This part holds the bearings of a manipulator's elbow, 1.9 m out on the arm, so every kilogram counts.

Heights are from the arm's floor plate; the datum axis is the elbow's. From the floor rises a centring spigot, 81.9 mm across and 2.6 mm high. The floor is 15 mm thick and has 11 mm holes on a 120 mm circle at 0, ±45 and ±90° from the outward direction. Two tapered roller bearings, 45 × 75 × 20, have their lower faces at 18 and 65 mm, with their outer rings seated toward each other. Under the lower one turns a 62 mm nut. A 55 × 75 × 8 seal closes the top, and a disc turns at 97 mm.

The arm's side walls stand 72 mm either side of the axis. Toward the column, a brake cylinder's flat face stands 48 mm from it.

Worst load: 2.0 kN·m of tipping and 1.5 kN down. 60 a year.

The room allows a 140 mm round body, 94 mm high, with one flat 47 mm from the axis beside the brake cylinder. In 6061-T6 it weighs 2.4 kg; steel would weigh 6.9.

It is turned and bored. From below come an 82 mm bore for spigot and nut, a bearing seat, a 67 mm land, and the upper seat, which runs on to hold the seal. The land gives each outer ring a 4 mm shoulder. The seats are 74.97 mm, so the rings press in; they need that because the load turns with the shaft.

Five M10 threads meet the floor's holes. With the arm straight out, the two screws beside the axis take most of the tipping, about 12 kN each. An M10 × 35 from below leaves 20 mm in the aluminium, two diameters, and the holes are 26 mm deep. The flat leaves 6 mm of wall at the lower bore and 9.5 mm at the bearings.

The model, in build123d:

```python
"""Elbow housing."""

from build123d import *

LEAD_IN = 0.5
SEAT_FIT = -0.03
ELBOW_BEARING = (45, 75, 20)
HOUSING_D, HOUSING_L, HOUSING_FLAT, HOUSING_PCD, HOUSING_ANGLES = 140, 94, 47, 120, (-90, -45, 0, 45, 90)
HOUSING_SCREWS = [polar(HOUSING_PCD / 2, angle) for angle in HOUSING_ANGLES]
SHIM_SPIGOT = (81.9, 2.6)
HOUSING_INSIDE = [(SHIM_SPIGOT[0] + 0.1, 18), (ELBOW_BEARING[1] + SEAT_FIT, ELBOW_BEARING[2]), (67, 27), (ELBOW_BEARING[1] + SEAT_FIT, 29)]
WAYS = {
    "+Z": Plane.XY, "-Z": Plane(origin=(0, 0, 0), x_dir=(1, 0, 0), z_dir=(0, 0, -1)),
    "-Y": Plane.XZ, "+Y": Plane(origin=(0, 0, 0), x_dir=(-1, 0, 0), z_dir=(0, 1, 0)),
    "+X": Plane.YZ, "-X": Plane(origin=(0, 0, 0), x_dir=(0, -1, 0), z_dir=(-1, 0, 0)),
}


def at(x=0, y=0, z=0, way="+Z", spin=0):
    """A place whose z axis points the given way."""
    return Pos(x, y, z) * WAYS[way].location * Rot(0, 0, spin)


UPRIGHT = (Align.CENTER, Align.CENTER, Align.MIN)


def hole(diameter, depth, *places):
    """Holes that run along the z axis of their places."""
    with Locations(*places or [at()]):
        Cylinder(diameter / 2, depth, align=UPRIGHT, mode=Mode.SUBTRACT)


def turned(points, mode=Mode.ADD):
    with BuildSketch(Plane.XZ) as half:
        Polygon(*points, align=None)
    revolve(half.sketch, Axis.Z, mode=mode)


def contour(steps, inside=False, edge=LEAD_IN):
    """Radius and height along stepped diameters, with a chamfer on every outer edge."""
    sign, z, points = -1 if inside else 1, 0, []
    for k, (diameter, length) in enumerate(steps):
        r = diameter / 2
        proud = [not 0 <= n < len(steps) or sign * (r - steps[n][0] / 2) > edge for n in (k - 1, k + 1)]
        points += [(r - sign * edge, z), (r, z + edge)] if proud[0] else [(r, z)]
        z += length
        points += [(r, z - edge), (r - sign * edge, z)] if proud[1] else [(r, z)]
    return points


def length_of(steps):
    return sum(length for _, length in steps)


def shaft(steps):
    turned([(0, 0), *contour(steps), (0, length_of(steps))])


def bore(steps):
    turned([(0, 0), *contour(steps, inside=True), (0, length_of(steps))], Mode.SUBTRACT)


with BuildPart() as housing:
    shaft([(HOUSING_D, HOUSING_L)])
    bore(HOUSING_INSIDE)
    split(bisect_by=Plane.YZ.offset(-HOUSING_FLAT))  # room for the brake cylinder
    hole(10, 26, *HOUSING_SCREWS)

result = housing.part
```
